Joins the twelve coils of a servo motor's stator to each other and to three phase pins.
- Datum: motor axis; y up.
- Coil ends: 0.71 mm wires at radius 28 and 33.5, every 30° from 15°.
- Twelve posts of 1.2 mm at radius 38.9, at the same angles, carry it.
- Phase pins: 1.6 mm, at x 8.1, 13.1 and 18.1, y 39.6.
- Temperature-sensor leads run outward in front of the board, about 3.4 mm from its edge, then pass it at (-22.9, 39.6). They need reinforced insulation from the phases; a double sleeve round them gives it.
- The board is potted with 1.2 mm of resin inside its bore. A 39.6 mm brake hub then has to pass through.
- The motor's rear shield slides over it from behind and leaves a circle of 82.4 mm, open further out at the phase pins.
- Current: 7 A a phase, 30 A for short peaks.
- Connection: star; each phase has two branches in parallel, of two coils in series.
- Quantity: 20,000 a year.

The wires already end on two circles, so a ring-shaped board can take them all where they stand. It is FR4, 1.6 mm thick, with four layers of copper, etched, drilled and plated through.

Bare FR4 would join nothing, so the program also draws the copper, as four flat patterns to etch. They lie within the 1.6 mm and don't change the solid. Each branch takes half the phase's current, 3.5 A and 15 A at peaks, through a coil wire of 0.40 mm². Its track needs at least that section: 4 mm wide in 105 µm copper gives 0.42 mm².

All coils are wound alike and the rotor has ten poles, so each branch is two neighbouring coils, connected against each other. A link 4 mm wide joins their ends at radius 33.5. Of their ends at radius 28, one goes to the phase and one to the star point. Each phase has a layer to itself, and the star point shares the fourth with the six links.

A phase's copper is a ring from radius 22.5 to 37.5. It stays 1.4 mm clear of the 0.3 mm solder rings round other holes, which leaves 6.2 mm of copper, or 0.65 mm², where it passes a row of them. The current runs both ways round, so no part of the ring carries more than 5 A; at the coil wire's current density that needs 0.57 mm². The star's ring narrows to 3.3 mm, or 0.35 mm², where only 2 A pass.

A neck 4 mm wide, and 3 mm beside a post, joins each phase's ring to its pin. It carries the whole phase, but is at most 6 mm long: even 30 A makes its middle only about 1 K warmer than its ends.

The bore is 43 mm. With 1.2 mm of resin inside it, 40.6 mm remains, and the hub passes with 0.5 mm a side. The outside is 81 mm, inside the 82.4 mm that the shield leaves. That still leaves 0.9 mm of board outside the post holes.

Two of the phase pins lie beyond that circle. An ear carries the board out to y 42.2 and x 21 round them. It slopes back to the circle on the other side, so the centres of the sensor's leads are 5.2 mm from the board's edge where they pass it. Before that they cross in front of the edge at only 3.4 mm, so the reinforced insulation rests on their sleeve and not on distance.

Holes are 1 mm for the coil wires, 1.4 mm for the posts and 1.9 mm for the pins. The pins are fitted first; the other holes have enough play to drop the board over all wires and posts at once.

The part in OpenSCAD (millimetres):

```openscad
// Wiring board.

$fn = 96;

TEETH = 12;
YOKE_X = 38;
OUTER_WALL = [1.8, 16.6, 8.8];
POST_X = YOKE_X + OUTER_WALL[0] / 2;
POST_D = 1.2;
COIL_ENDS = [28, 33.5];
TOOTH_ANGLES = [for (k = [0 : TEETH - 1]) (k + 0.5) * 360 / TEETH];
BOARD_D = 81;
BOARD_BORE = 43;  // the potted bore passes over the brake's hub and the rear bearing
BOARD_T = 1.6;
BOARD_EAR = [[21, 30], [21, 42.2], [4, 42.2], [-6, 38]];
BOARD_FILLET = 1.5;
COIL_HOLE_D = 1;
POST_HOLE_D = POST_D + 0.2;
PHASE_HOLE_D = 1.9;
HEADER_Y = 39.6;
LOOP_W = 13.1;  // service loop of a phase lead
POWER_PINS = [[-5, 3], [0, 5.8], [5, 3]];  // U, V, W in the M23 insert
PHASE_PADS = [for (pin = POWER_PINS) [pin[0] + LOOP_W, HEADER_Y]];

module board_outline() {
    difference() {
        // Round the ear's outer corners and its inner corners with the disc
        offset(r = BOARD_FILLET) offset(delta = -BOARD_FILLET)
            offset(r = -BOARD_FILLET) offset(delta = BOARD_FILLET)
                union() {
                    circle(d = BOARD_D, $fn = 360);
                    polygon(BOARD_EAR);
                }
        circle(d = BOARD_BORE, $fn = 360);
    }
}

module tooth_holes(radius, d) {
    for (angle = TOOTH_ANGLES)
        rotate(angle) translate([radius, 0]) circle(d = d);
}

linear_extrude(BOARD_T)
    difference() {
        board_outline();
        for (x = COIL_ENDS)
            tooth_holes(x, COIL_HOLE_D);
        tooth_holes(POST_X, POST_HOLE_D);
        for (pad = PHASE_PADS)
            translate(pad) circle(d = PHASE_HOLE_D);
    }
```
